A servo motor's shaft carries its rotor and drives the load at 3000 rpm, with 3.81 N m peaks, 180 N across it at -16.5 mm and 90 N along it, all stations being measured rearward from the mounting face. Outside, it ends at -30 mm as a 14 h6 seat with a 5 x 5 x 20 mm key centred at -16.5 mm and an M5 thread, and a hub must stop at -4 mm; inside, it takes a 15 mm bore bearing from 5.5 to 14.5 mm with a 15 x 1 mm circlip in front, a 10 mm bore bearing from 77.5 to 86.5 mm, and, slid on from the rear, a core and end rings of 16 mm bore from 17.5 to 67.5 mm, the core, from 22.5 to 62.5 mm, with a tongue 3.96 mm wide whose tip is 7.05 mm from the axis. An encoder with an 8 mm D-bore, its flat 3.41 mm from the axis over the last 2.7 mm, behind a 0.6 mm lead-in, and an M3 centre screw seats on its end at 101 mm, in line with key and tongue, and 20,000 shafts are needed a year.

Bending stress peaks under the front bearing's rear edge: about 4,550 N mm on a 14.6 mm section gives 15 MPa. C45 bar, bought quenched and tempered, carries that easily, so the neighbours set the diameters and no later heat treatment can bend the shaft.

It is turned with its largest diameter, a 19 mm collar, between front bearing and rotor. From there it steps down both ways, so each part slides on from its own end. The 14.9 mm neck lets the 15 mm bearing pass and forms the hub's stop.

The seats are ground between centres, with run-outs 1.1 mm wide and 0.2 mm deep at the shoulders. The bearing journals are 0.005 mm over size for a light press.

Keyway, core groove and encoder flat all face one way, which sets the encoder's angle to the rotor. The groove is 4 mm wide, with a flared mouth for the tongue. It runs out freely over a 13.5 mm neck.

The part in CadQuery (millimetres):

```python
"""Shaft."""

import math
import cadquery as cq

LEAD_IN = 0.3
PITCH = {2.5: 0.45, 3: 0.5, 5: 0.8}
DRILL_POINT = 118
PILOT_HEIGHT = 3
FRONT_BEARING = (15, 32, 9, 20.4)  # 6002
REAR_BEARING = (10, 30, 9, 16.4)  # 6200
FRONT_BEARING_AT, REAR_BEARING_AT = 5.5, 77.5
FRONT_BEARING_END = FRONT_BEARING_AT + FRONT_BEARING[2]
REAR_BEARING_END = REAR_BEARING_AT + REAR_BEARING[2]
SHAFT_CLIP_GROOVE = 14.3
SHAFT_CLIP_SLOT = 1.1
SHEET = 0.5
SHEETS = 80
STACK_AT, STACK = 22.5, SHEET * SHEETS
STACK_END = STACK_AT + STACK
RING_WIDTH = 5
SPLINE_WIDTH, SPLINE_FLOOR, SPLINE_FLARE = 4, 6.9, (0.5, 1.5)
SHAFT_END, SHAFT_OUT, TIP_CHAMFER = 13.995, 30, 1
NECK, NECK_AT = 14.9, -PILOT_HEIGHT - 1  # a hub that is pulled home stops 1 mm clear of the motor's centring rim, which stands PILOT_HEIGHT proud of the mounting face
JOURNAL_FIT = 0.005  # k5
COLLAR, CORE_SEAT, REAR_NECK, STUB, STUB_END = 19, 16, 13.5, 7.99, 101
STUB_FLAT, STUB_FLAT_LENGTH = 3.4, 3.5  # in line with the core's groove, it clocks the encoder to the magnets
UNDERCUT_WIDTH, UNDERCUT_DEPTH = 1.1, 0.2
KEY_WIDTH, KEY_LENGTH, KEY_DEPTH, KEY_AT = 5, 20, 3, -16.5
KEYWAY = KEY_WIDTH - 0.02  # P9
TIP_THREAD, TIP_CENTRE = (5, 11.5), 8.1  # thread and depth; mouth of the centre
STUB_THREAD, STUB_CENTRE = (3, 8), 4.5


def slope(degrees):
    return math.tan(math.radians(degrees))


def half_section(points):
    """A face for revolving about z, from (radius, z) corners."""
    return cq.Workplane("XZ").polyline(points).close()


def drill_depth(d, depth):
    """Depth of the tap drill's full diameter under a thread."""
    return depth + 2 * PITCH[d]


def tapped_hole(d, depth, centre=0):
    """A blind thread from z = 0 down, with its tap drill's point and, on a shaft, a 60 degree centre."""
    core, drilled = (d - PITCH[d]) / 2, drill_depth(d, depth)
    mouth = [(centre / 2, 0), (d / 2, -(centre - d) / 2 / slope(30))] if centre else [(d / 2, 0)]
    return half_section([(0, 0), *mouth, (d / 2, -depth), (core, -depth), (core, -drilled), (0, -drilled - core / slope(DRILL_POINT / 2))]).revolve(360, (0, 0, 0), (0, 1, 0))


RING_AT, RING_END = STACK_AT - RING_WIDTH, STACK_END + RING_WIDTH
FRONT_STEPS = [(SHAFT_END, -SHAFT_OUT, NECK_AT, TIP_CHAMFER), (NECK, NECK_AT, FRONT_BEARING_AT, LEAD_IN),
               (FRONT_BEARING[0] + JOURNAL_FIT, FRONT_BEARING_AT, FRONT_BEARING_END, 0), (COLLAR, FRONT_BEARING_END, RING_AT, 0)]
REAR_STEPS = [(STUB, STUB_END, REAR_BEARING_END, 0.5), (REAR_BEARING[0] + JOURNAL_FIT, REAR_BEARING_END, REAR_BEARING_AT, LEAD_IN),
              (REAR_NECK, REAR_BEARING_AT, RING_END + 1, 0), (CORE_SEAT, RING_END + 1, RING_AT, 0.5)]
SHAFT_GROOVES = [(d - 2 * UNDERCUT_DEPTH, min(end, end + math.copysign(UNDERCUT_WIDTH, start - end)))
                 for d, start, end, _ in (FRONT_STEPS[0], FRONT_STEPS[2], REAR_STEPS[0], REAR_STEPS[1], REAR_STEPS[3])]
SHAFT_GROOVES.append((SHAFT_CLIP_GROOVE, FRONT_BEARING_AT - SHAFT_CLIP_SLOT))
SPLINE_ENDS = (STACK_AT - 1, RING_END + 2)  # centres of the groove's round ends
SPLINE_MOUTH = [(0, RING_END + 1 - SPLINE_FLARE[1]), (SPLINE_FLARE[0], RING_END + 1)]  # a lead-in for the core's tongue


def step_profile(steps):
    """(radius, z) along stepped diameters, from the shaft's end inward."""
    points = []
    for d, start, end, edge in steps:
        points += [(d / 2 - edge, start)] * bool(edge) + [(d / 2, start + math.copysign(edge, end - start)), (d / 2, end)]
    return points


shaft = half_section([(0, -SHAFT_OUT), *step_profile(FRONT_STEPS), *step_profile(REAR_STEPS)[::-1], (0, STUB_END)]).revolve(360, (0, 0, 0), (0, 1, 0))
for d, z in SHAFT_GROOVES:
    shaft = shaft.cut(
        half_section([(d / 2, z), (COLLAR, z), (COLLAR, z + UNDERCUT_WIDTH), (d / 2, z + UNDERCUT_WIDTH)]).revolve(360, (0, 0, 0), (0, 1, 0))
    )
shaft = shaft.cut(tapped_hole(*TIP_THREAD, TIP_CENTRE).rotate((0, 0, 0), (0, 1, 0), 180).translate((0, 0, -SHAFT_OUT)))
shaft = shaft.cut(tapped_hole(*STUB_THREAD, STUB_CENTRE).translate((0, 0, STUB_END)))

# the keyway, the groove for the laminations' tongues and the encoder's flat face +y
keyway = (
    cq.Workplane("ZX").workplane(offset=SHAFT_END / 2 - KEY_DEPTH)
    .center(KEY_AT, 0)
    .slot2D(KEY_LENGTH - KEY_WIDTH + KEYWAY, KEYWAY)
    .extrude(COLLAR)
)
groove = (
    cq.Workplane("ZX").workplane(offset=SPLINE_FLOOR)
    .center(sum(SPLINE_ENDS) / 2, 0)
    .slot2D(SPLINE_ENDS[1] - SPLINE_ENDS[0] + SPLINE_WIDTH, SPLINE_WIDTH)
    .extrude(COLLAR)
)
groove_mouth = (
    cq.Workplane("ZX").workplane(offset=SPLINE_FLOOR)
    .polyline([(z, side * (SPLINE_WIDTH / 2 + out)) for side in (-1, 1) for out, z in SPLINE_MOUTH[::-side]])
    .close()
    .extrude(COLLAR)
)
flat = (
    cq.Workplane("ZX").workplane(offset=STUB_FLAT)
    .center(STUB_END, 0)
    .rect(2 * STUB_FLAT_LENGTH, STUB)
    .extrude(COLLAR)
)
shaft = shaft.cut(keyway).cut(groove.union(groove_mouth)).cut(flat)

result = shaft
```
